- Job: the middle body of a servo motor. It grips the stator, takes its torque (6.3 N m peak) and carries its heat out. Datum: rear end; angles seen from the shaft end, top at 90°.
- Length between the end castings: 104 mm. Their 5 mm spigots are 76.16 mm at the front and 74.96 mm at the rear.
- Steel stator: 76.065 to 76.155 mm, from 32.5 to 88.5 mm, inserted from the front. It has a notch 4.2 wide and 1.7 deep at 0°. Behind it a 74.4 mm insulator reaches back 12.5 mm.
- Four M4 bolts pass end to end at radius 42, at 60° and every 90°. A 3 mm dowel sits in each end at radius 40.8, 282°.
- On top, centred at 20 mm: a sealed connector pad, 35.4 mm square, a 22.5 mm wire port and four M2.5 screws on a 24.6 mm square.
- An M4 earth screw inside, reached from the rear.
- A 4 mm pin, 6 mm long overall, enters the stator's notch from outside at 86 mm. Its 7 mm head, 0.8 mm thick, sits flush over a 4 x 1 mm O-ring.
- Mounting bolts with 10 mm heads pass outside on a 69.6 mm square; body within 86 mm square.
- About 90 °C, IP65, 3,000 a year.

A constant section with a long parallel bore suits a 6063-T6 extrusion, sawn to length and bored. Aluminium also spreads the stator's heat.

- The outside is an 85 mm square with fluted corners, which leaves 6.5 mm of radius round each mounting bolt's axis. Round the stator seat the wall is 4.5 mm at the middle of each side.
- The bolt ways are 4.5 mm and come with the extrusion, so there is no deep drilling.
- The stator seat is 75.97 to 76.00 mm, 0.065 to 0.185 tight. A 70 K rise opens it by about 0.06 mm, which leaves the loosest pair barely tight. A pin hole on the side at 0° lets a pin into the notch as a back-up.
- The front 21 mm is bored to 76.2, so the stack slides freely until its notch has found the pin. A 0.5 mm step stops it at the rear.
- A rib in the bore is cut away from both ends, leaving a 7.5 mm long boss for the earth screw.
- The connector's screw holes are blind, 5 mm deep, because the screws stand outside the seal.

CAD program (CadQuery, mm):

```python
"""Stator housing. z = 0 is the rear end, but constants named *_Z count from the motor's mounting face, 11 mm in front of the housing. The bores from both ends leave a short length of the rib as the earth boss."""

from math import cos, radians, sin, tan
import cadquery as cq


def polar(r, angle):
    return r * cos(radians(angle)), r * sin(radians(angle))


def slope(length, angle):
    return length * tan(radians(angle))


PITCH = {2.5: 0.45, 3: 0.5, 4: 0.7}
CLEARANCE_HOLE = {2.5: 2.9, 3: 3.4, 4: 4.5}
DRILL_POINT = 140
LEAD_IN = 0.5
FLANGE_T = 11
TIE_M = 4
TIE_AT = [polar(42, 60 + 90 * k) for k in range(4)]
DOWEL_AT = polar(40.8, 282)
DOWEL_SEAT = 2.98
DOWEL_DEPTH = 6
BODY_W, FLAT_W, FLUTE_R, EDGE_R, HOUSING_L = 85, 55.4, 8.5, 0.5, 104
GROOVES, GROOVE_W, GROOVE_DEPTH = (16, 21.3), 1, 0.5
STATOR_D, HOUSING_BORE, EXTRUDED_BORE = 76, 75, 74
MOUTH_BORE, MOUTH_Z = 76.2, -32  # the stack slides freely here until its notch has taken the stator pin
EARTH_M = 4
EARTH_R, EARTH_ANGLE, EARTH_BOSS_W, EARTH_BOSS_L, EARTH_BOSS_R, EARTH_Z = 31, 20, 9, 7.5, 2, -106.5
EARTH_AT = polar(EARTH_R, EARTH_ANGLE)
JOINT_Z = -FLANGE_T - HOUSING_L
POWER_Z = -95
PORT_D = 22.5
SHELL_PITCH = 24.6
SHELL_M = 2.5
SHELL_THREAD, SHELL_DRILLED = 4.3, 5  # blind, since the screws stand outside the seals
LAMINATIONS = 112
LAMINATION_T = 0.5
STACK_Z = -26.5
STATOR_PIN_L = 6
STATOR_PIN_SEAT = 3.97
STATOR_PIN_Z = -29
PIN_HEAD_T = 0.8
PIN_SINK_D = 7.1
PIN_GLAND_D = 5.6
PIN_GLAND_L = 1.3
STACK_L = LAMINATIONS * LAMINATION_T
STACK_BACK_Z = STACK_Z - STACK_L


def turned(*points):
    """A solid of revolution about z from its (diameter, z) outline."""
    outline = [(d / 2, z) for d, z in points]
    return cq.Workplane("XZ").polyline(outline).close().revolve(360, (0, 0), (0, 1))


def point_length(d):
    return slope(d / 2, 90 - DRILL_POINT / 2)


def drilled(d, depth):
    """The room of a blind hole, from z = 0 down."""
    return turned((0, 0), (d, 0), (d, -depth), (0, -depth - point_length(d)))


def tapped(m, depth, floor):
    """The room of a blind tapped hole, from z = 0 down."""
    core = m - PITCH[m]
    return turned((0, 0), (m, 0), (m, -depth), (core, -depth), (core, -floor), (0, -floor - point_length(core)))


def fluted_square():
    """The body: a square with a flute in each corner for the mounting bolts."""
    flutes = (
        cq.Workplane()
        .rarray(2 * FLAT_W, 2 * FLAT_W, 2, 2)
        .rect(FLAT_W, FLAT_W)
        .extrude(HOUSING_L)
        .edges("|Z")
        .fillet(FLUTE_R)
    )
    return (
        cq.Workplane()
        .rect(BODY_W, BODY_W)
        .extrude(HOUSING_L)
        .cut(flutes)
        .edges("|Z")
        .filter(lambda e: max(abs(e.Center().x), abs(e.Center().y)) > BODY_W / 2 - 0.01)
        .fillet(EDGE_R)
    )


def housing_extrusion():
    """The extrusion: fluted square, sixteen grooves, bore with a rib for the earth screw, and four ways for the tie bolts."""
    side = BODY_W / 2 - GROOVE_DEPTH + GROOVE_W / 2
    groove_at = [p for g in GROOVES for a in (side, -side) for b in (g, -g) for p in ((a, b), (b, a))]
    grooves = cq.Workplane().pushPoints(groove_at).circle(GROOVE_W / 2).extrude(HOUSING_L)
    bore = cq.Workplane().circle(EXTRUDED_BORE / 2).extrude(HOUSING_L)
    rib = (
        cq.Workplane(cq.Plane((*EARTH_AT, 0), (*polar(1, EARTH_ANGLE), 0), (0, 0, 1)))
        .moveTo(STATOR_D / 2 - EARTH_R, EARTH_BOSS_W / 2)
        .lineTo(0, EARTH_BOSS_W / 2)
        .threePointArc((-EARTH_BOSS_W / 2, 0), (0, -EARTH_BOSS_W / 2))
        .lineTo(STATOR_D / 2 - EARTH_R, -EARTH_BOSS_W / 2)
        .close()
        .extrude(HOUSING_L)
    )
    ties = cq.Workplane().pushPoints(TIE_AT).circle(CLEARANCE_HOLE[TIE_M] / 2).extrude(HOUSING_L)
    rib_root = cq.Vector(*polar(EXTRUDED_BORE / 2 - 1, EARTH_ANGLE), HOUSING_L / 2)
    return (
        fluted_square()
        .cut(grooves)
        .cut(bore)
        .union(rib)
        .edges("|Z")
        .sort(lambda e: (e.Center() - rib_root).Length)[:2]
        .fillet(EARTH_BOSS_R)
        .cut(ties)
    )


def top_plane(height, z):
    """A plane on top of the body that looks up."""
    return cq.Plane((0, height, z), (0, 0, 1), (0, 1, 0))


def stator_seat():
    """(diameter, z from the mounting face), starting at the housing's front end: mouth, shrink seat, shoulder, room for the winding board."""
    return [(MOUTH_BORE + 2 * LEAD_IN, -FLANGE_T), (MOUTH_BORE, -FLANGE_T - LEAD_IN), (MOUTH_BORE, MOUTH_Z + LEAD_IN), (STATOR_D, MOUTH_Z),
            (STATOR_D, STACK_BACK_Z), (HOUSING_BORE, STACK_BACK_Z), (HOUSING_BORE, EARTH_Z + EARTH_BOSS_L)]


def key_plane(floor, z):
    return cq.Plane((floor, 0, z), (0, 0, 1), (1, 0, 0))


seat = [(d, z - JOINT_Z) for d, z in stator_seat()]
front_bore = turned((0, HOUSING_L), *seat, (0, seat[-1][1]))
rear_bore = turned((0, 0), (HOUSING_BORE + 2 * LEAD_IN, 0), (HOUSING_BORE, LEAD_IN),
                   (HOUSING_BORE, EARTH_Z - JOINT_Z), (0, EARTH_Z - JOINT_Z))
earth_hole = cq.Workplane().pushPoints([EARTH_AT]).circle(EARTH_M / 2).extrude(HOUSING_L)

power = cq.Workplane(top_plane(BODY_W / 2, POWER_Z - JOINT_Z))
shell_hole = tapped(SHELL_M, SHELL_THREAD, SHELL_DRILLED).val()
shell_holes = power.rarray(SHELL_PITCH, SHELL_PITCH, 2, 2).eachpoint(lambda loc: shell_hole.moved(loc), True)

dowel_hole = drilled(DOWEL_SEAT, DOWEL_DEPTH)
stator_pin = cq.Workplane(key_plane(BODY_W / 2, STATOR_PIN_Z - JOINT_Z))

result = (
    housing_extrusion()
    .cut(front_bore)
    .cut(rear_bore)
    .cut(earth_hole)
    .copyWorkplane(power)
    .hole(PORT_D, BODY_W / 4)
    .cut(shell_holes)
    .cut(dowel_hole.translate((*DOWEL_AT, HOUSING_L)))
    .cut(dowel_hole.rotate((0, 0, 0), (1, 0, 0), 180).translate((*DOWEL_AT, 0)))
    .copyWorkplane(stator_pin)
    .cboreHole(STATOR_PIN_SEAT, PIN_SINK_D, PIN_HEAD_T, STATOR_PIN_L)
    .copyWorkplane(stator_pin)
    .hole(PIN_GLAND_D, PIN_HEAD_T + PIN_GLAND_L)
)
```
